An octagonal antenna base stands on the satellite's Earth deck, and eight equal bars form its foot. Design the bar.

The bars' centre lines lie 750 mm from the middle of the octagon. On top they carry a 6 mm aluminium plate, 772 mm from the middle to each flat, to which they are welded. A power divider hangs 30 mm below that plate and must not touch the deck. At the middle of each bar an M6 screw goes down into the deck with about 5 kN of preload, inside a metal sleeve of 14 mm diameter.

The base weighs 70 kg and sees 15 g; these eight screws share the load with twelve others. Forty-eight bars a year.

Eight straight bars with mitred ends make the octagon, so each is sawn from 6061-T6 box tube with both ends at 22.5 degrees. On the centre line it is 2 x 750 x tan 22.5° = 621 mm long.

The tube is 60 mm wide, 40 mm high and 2 mm thick. Its height leaves 10 mm between the divider and the deck. Its width reaches 780 mm from the middle, 8 mm beyond the plate, which gives the weld a ledge.

The launch load is modest: 70 kg x 147 m/s² / 20 = 0.5 kN a screw. The preload is ten times that and would dent a 2 mm wall, so the sleeve must carry it past the tube. A 14.25 mm hole at mid-length, through both walls, lets the sleeve stand directly on the deck.

CAD program (build123d, mm):

```python
"""Foot rim. The bar runs along z from the middle of one mitred end; x points away from the octagon's middle, and y up from the deck."""

from collections import namedtuple
from math import cos, radians, sin, tan
from build123d import *

def polar(radius, angle):
    return radius * cos(radians(angle)), radius * sin(radians(angle))


def tube(d, wall):
    return {"type": "tube", "d": d, "wall": wall}


def box_tube(w, h, wall):
    return {"type": "box", "w": w, "h": h, "wall": wall, "r": 0}


def profile(outline, holes=()):
    return {"type": "polygon", "outline": outline, "holes": list(holes)}


def open_angle(leg, wall, angle):
    """An extruded angle with its heel on the axis, one leg along x and the other so many degrees on."""
    tip, inward = polar(leg, angle), polar(wall, angle - 90)
    return profile([(0, 0), (leg, 0), (leg, wall), (wall / tan(radians(angle / 2)), wall), (tip[0] + inward[0], tip[1] + inward[1]), tip])


Bar = namedtuple("Bar", "section length start end place", defaults=((0, 0), (0, 0), Location()))  # ends: mitre and bevel
RIM_APOTHEM, RIM_WIDTH, RIM_HEIGHT = 750, 60, 40
RIM = Bar(box_tube(RIM_WIDTH, RIM_HEIGHT, 2), 2 * RIM_APOTHEM * tan(radians(22.5)), (-22.5, 0), (22.5, 0))
RIM_SLEEVE = Bar(tube(14, 2.5), RIM_HEIGHT)
RIM_HOLE = RIM_SLEEVE.section["d"] + 0.25


def drill(places, d, plane=Plane.XY):
    """Through holes square to the plane, in the part being built."""
    with Locations(plane), Locations(*places):
        Hole(d / 2)


def top(z):
    return Plane.XY.offset(z)


def sawn(bar):
    """A length of stock along z."""
    s, spare = bar.section, 100
    with BuildPart() as piece:
        with BuildSketch(top(-spare)):
            if "d" in s:
                Circle(s["d"] / 2)
                if "wall" in s:
                    Circle(s["d"] / 2 - s["wall"], mode=Mode.SUBTRACT)
            elif s["type"] == "box":
                Rectangle(s["w"], s["h"])
                Rectangle(s["w"] - 2 * s["wall"], s["h"] - 2 * s["wall"], mode=Mode.SUBTRACT)
            elif s["type"] == "channel":
                Rectangle(s["w"], s["h"], align=(Align.CENTER, Align.MIN))
                with Locations((0, s["wall"])):
                    Rectangle(s["w"] - 2 * s["wall"], s["h"], align=(Align.CENTER, Align.MIN), mode=Mode.SUBTRACT)
            else:
                shape = open_angle(s["w"], s["wall"], 90) if s["type"] == "angle" else s
                Polygon(*shape["outline"], align=None)
                for hole in shape["holes"]:
                    Polygon(*hole, align=None, mode=Mode.SUBTRACT)
        extrude(amount=bar.length + 2 * spare)
        for z, (mitre, bevel), keep in ((0, bar.start, Keep.TOP), (bar.length, bar.end, Keep.BOTTOM)):
            split(bisect_by=Plane((0, 0, z), z_dir=(-tan(radians(mitre)), -tan(radians(bevel)), 1)), keep=keep)
    return piece.part


with BuildPart() as piece:
    add(sawn(RIM))
    drill([(0, RIM.length / 2)], RIM_HOLE, Plane.XZ)

result = piece.part
```
